A palletizing robot turns on a hollow reducer full of grease, and ten cables rise through its middle in a bundle about 50 mm thick that twists by 165° either way. Design the fixed lining that keeps grease and cables apart. Heights count from the underside of the reducer's fixed foot. Below it the stand has a recess 100.2 mm across and 6 mm deep, over an 80 mm hole; the foot clamps whatever lies in the recess. The foot's bore is 80.2 mm, with room for an 80 x 3 O-ring at its lower edge. A lip seal for an 80 mm shaft, 10 mm wide, turns round the lining with its upper face at 226 mm. A cable grommet begins at 242 mm. We need 120 a year.

The seal's lip rubs on this piece and the cables rub inside it, so I want a round, smooth steel tube. I turn it from S355 tube, with a 100 mm flange, 6 mm thick, at the foot. The flange fills the recess and the reducer clamps it, so no screws are needed.

The outside is 79.98 mm all the way up. That suits the seal and the O-ring and still slides through the reducer's 80.2 mm bore. The bore is 69.85 mm, which leaves about 10 mm round the bundle for its twist and a wall of 5 mm.

The tube rises 232 mm above the flange. It stands 6 mm proud of the seal, so spilt grease or water doesn't run straight in, and stays 10 mm under the grommet. Both ends have 1.5 mm chamfers: outside they lead the seal on without cutting its lip, inside they take the sharp edge away from the cables.

The part in FreeCAD (millimetres):

```python
"""Cable tube."""

import FreeCAD as App
import Part
from FreeCAD import Vector

SLIP = 0.02
LEAD = 1.5  # lead-in chamfers
TABLE_HEIGHT = 740
CARRIER_SINK = 3
TUBE_D, TUBE_BORE, TUBE_FLANGE, TUBE_FLANGE_T = 80, 69.85, 100, 6  # cable tube
PLATFORM_TOP = 963

TUBE_LENGTH = PLATFORM_TOP + 6 - TABLE_HEIGHT + CARRIER_SINK

r_tube = (TUBE_D - SLIP) / 2
r_bore = TUBE_BORE / 2
r_flange = TUBE_FLANGE / 2

# Half section (radius, z), with every outer corner chamfered
outline = [
    (r_bore + LEAD, -TUBE_FLANGE_T),
    (r_flange - LEAD, -TUBE_FLANGE_T),
    (r_flange, -TUBE_FLANGE_T + LEAD),
    (r_flange, -LEAD),
    (r_flange - LEAD, 0),
    (r_tube, 0),
    (r_tube, TUBE_LENGTH - LEAD),
    (r_tube - LEAD, TUBE_LENGTH),
    (r_bore + LEAD, TUBE_LENGTH),
    (r_bore, TUBE_LENGTH - LEAD),
    (r_bore, -TUBE_FLANGE_T + LEAD),
]
points = [Vector(r, 0, z) for r, z in outline]
section = Part.Face(Part.makePolygon(points + points[:1]))

result = section.revolve(Vector(0, 0, 0), Vector(0, 0, 1), 360)
Part.show(result)
```
